- Body of an electric gripper between a robot's camera and the finger guide. Worst load: 30 N m of bending.
- Datum: the camera's face, depth toward the fingers; 0° along x.
- Camera: 75 mm across, pilot 53.9 x 2 mm, 3 mm dowel at radius 31.5 mm, 0°. Four M5 x 25, each with a toothed lock washer 10 mm across and 0.6 mm thick, on a 63 mm circle, at 30, 150, 210 and 330°, must be fitted from outside with the gripper closed.
- Circuit board: 53 mm across, underside at depth 8 mm, two M2.5 screws on 47 mm, at 0 and 180°.
- Gear motor: 32 x 52 mm, face at depth 78 mm, 16 mm pilot 1.8 mm long, four M3 on 26 mm. A 16 x 4 mm shaft seal keeps out dirt.
- Guide: at depth 84 mm, 75 mm across with flats 60 mm apart at y ±30. Six M3 at x -16, 0, 16 and y ±23; 3 mm dowels at (8, 23) and (-8, -23).
- 3,000 a year.

Everything inside is round and on one axis, so the casing is turned from 6061-T6 bar, then milled, tumbled and anodised black. At 3,000 a year that avoids a casting mould.

The bores step down from the camera's end. First comes 54 mm for the pilot and the board, with a ledge at 8 mm, then 40 mm for the motor down to a 6 mm floor. One 16 mm hole through the floor centres the motor and takes the shaft seal: 1.8 + 4 = 5.8 mm.

The M5 screws must come in from the side. The outside therefore narrows to a waist of about 50 mm, and four milled niches open the way to the screw seats at 14 mm depth. Each niche is 14.6 mm wide with 2.2 mm corners, which leaves a seat 14.6 - 4.4 = 10.2 mm flat for the 10 mm lock washer. A niche of 12.2 mm, hardly wider than the 12 mm way below it, would leave only 7.8 mm, and the washer would ride 0.3 mm up the corners. About 5 mm of wall remains at the waist, where 30 N m gives 30,000 / 6,900 = 4.3 MPa.

Toward the fingers, where the casing widens again, two flats continue those of the guide, with four shallow 4 mm holes in them.

The part in CadQuery (millimetres):

```python
"""Gripper casing. The camera's face is at z = -55, and depth runs from there toward -z."""

import math
import cadquery as cq

DOWEL, DOWEL_PRESS, DOWEL_PLAY, DOWEL_DEEP = 3, 0.01, 0.02, 4
LEAD_IN = 0.4
BOARD_THREAD = 5.5
CLEAR = {2: 2.4, 2.5: 2.9, 3: 3.4, 4: 4.5, 5: 5.5, 6: 6.6, 8: 9}
TOOL_D = 75
CAMERA_END = -55
COUPLING_DOWEL = (31.5, 0)
CASING = ((37.5, 14), (34.5, 22), (27.5, 31), (24.8, 42), (26, 53), (33.5, 65), (37.5, 76))
CASING_L = 84
GRIPPER_FLATS = 60
GRIPPER_PCD = 63
GRIPPER_SCREWS = (30, 150, 210, 330)
GRIPPER_SEAT = 14
SCALLOP, SCALLOP_FLOOR, SCALLOP_L, NICHE_L, NICHE_W = 12, 26, 24, 8.5, 14.6
GRIPPER_ROOM = 54
GRIPPER_BOARD_DOWN = 8
GRIPPER_BOARD_SCREWS = 47
MOTOR_ROOM = 40
MOTOR_FACE = 78
MOTOR_PILOT = 16
MOTOR_PCD = 26
GUIDE_TOP = CAMERA_END - CASING_L
GUIDE_DOWELS = ((8, 23), (-8, -23))


def polar(r, angle):
    return (r * math.cos(math.radians(angle)), r * math.sin(math.radians(angle)))


def drill(points, z, d, depth):
    """Cutters for holes that start at z; a negative depth runs toward -z."""
    return cq.Workplane("XY", origin=(0, 0, z)).pushPoints(points).circle(d / 2).extrude(depth)


def casing_section():
    """The casing before its waist is cut."""
    ledge, floor = CAMERA_END - GRIPPER_BOARD_DOWN, CAMERA_END - MOTOR_FACE
    return [
        (MOTOR_PILOT / 2, GUIDE_TOP),
        (TOOL_D / 2 - 0.3, GUIDE_TOP),
        (TOOL_D / 2, GUIDE_TOP + 0.3),
        (TOOL_D / 2, CAMERA_END - LEAD_IN),
        (TOOL_D / 2 - LEAD_IN, CAMERA_END),
        (GRIPPER_ROOM / 2 + LEAD_IN, CAMERA_END),
        (GRIPPER_ROOM / 2, CAMERA_END - LEAD_IN),
        (GRIPPER_ROOM / 2, ledge),
        (MOTOR_ROOM / 2 + LEAD_IN, ledge),
        (MOTOR_ROOM / 2, ledge - LEAD_IN),
        (MOTOR_ROOM / 2, floor),
        (MOTOR_PILOT / 2, floor),
    ]


GUIDE_SCREWS = [(x, y) for x in (-16, 0, 16) for y in (-23, 23)]
FLAT_L = 32

casing = cq.Workplane("XZ").polyline(casing_section()).close().revolve(360, (0, 0, 0), (0, 1, 0))

waist = [(r, CAMERA_END - depth) for r, depth in CASING]
casing = casing.cut(
    cq.Workplane("XZ")
    .moveTo(*waist[0])
    .spline(waist[1:], tangents=[(0, -1), (0, -1)], includeCurrent=True)
    .lineTo(waist[-1][0] + 5, waist[-1][1])
    .lineTo(waist[0][0] + 5, waist[0][1])
    .close()
    .revolve(360, (0, 0, 0), (0, 1, 0))
)

casing = casing.cut(
    cq.Workplane("XY", origin=(0, 0, GUIDE_TOP))
    .rarray(1, GRIPPER_FLATS + 20, 1, 2)
    .rect(TOOL_D, 20)
    .extrude(FLAT_L)
)

# flat behind the screw's head, and its corners clear the lock washer
niche = (
    cq.Workplane("YZ", origin=(SCALLOP_FLOOR, 0, CAMERA_END - GRIPPER_SEAT - NICHE_L / 2))
    .rect(NICHE_W, NICHE_L)
    .extrude(15)
    .edges("|X")
    .fillet(2.2)
)
scallop = (
    cq.Workplane("XY", origin=(SCALLOP_FLOOR + SCALLOP, 0, CAMERA_END - GRIPPER_SEAT - SCALLOP / 2))
    .slot2D(2 * SCALLOP, SCALLOP)
    .extrude(SCALLOP / 2 - SCALLOP_L)
)
for a in GRIPPER_SCREWS:
    casing = casing.cut(niche.rotate((0, 0, 0), (0, 0, 1), a))
    casing = casing.cut(scallop.rotate((0, 0, 0), (0, 0, 1), a))

casing = casing.cut(drill([polar(GRIPPER_PCD / 2, a) for a in GRIPPER_SCREWS], CAMERA_END, CLEAR[5], -GRIPPER_SEAT))
casing = casing.cut(drill(GUIDE_SCREWS, GUIDE_TOP, 3, 7))

# Clearance holes with seats for ISO 10642 heads.
casing = (
    casing.faces("<Z")
    .workplane(origin=(0, 0, GUIDE_TOP))
    .polarArray(MOTOR_PCD / 2, 45, 360, 4)
    .cskHole(CLEAR[3], 2 * 1.12 * 3, 90, depth=CASING_L - MOTOR_FACE)
)

board_screws = [(-GRIPPER_BOARD_SCREWS / 2, 0), (GRIPPER_BOARD_SCREWS / 2, 0)]
casing = casing.cut(drill(board_screws, CAMERA_END - GRIPPER_BOARD_DOWN, 2.5, -BOARD_THREAD))

flat_hole = (
    cq.Workplane("XY")
    .polyline([(0, 0), (2, 0), (2, -2.5), (0, -2.5 - 0.3 * 4)])
    .close()
    .revolve(360, (0, 0, 0), (0, 1, 0))
)
for x in (-9, 9):
    hole = flat_hole.translate((x, GRIPPER_FLATS / 2, GUIDE_TOP + 7))
    casing = casing.cut(hole).cut(hole.mirror("XZ"))

casing = casing.cut(drill([COUPLING_DOWEL], CAMERA_END, DOWEL + DOWEL_PLAY, -(DOWEL_DEEP + 1)))
casing = casing.cut(drill(GUIDE_DOWELS, GUIDE_TOP, DOWEL - DOWEL_PRESS, DOWEL_DEEP))

result = casing
```
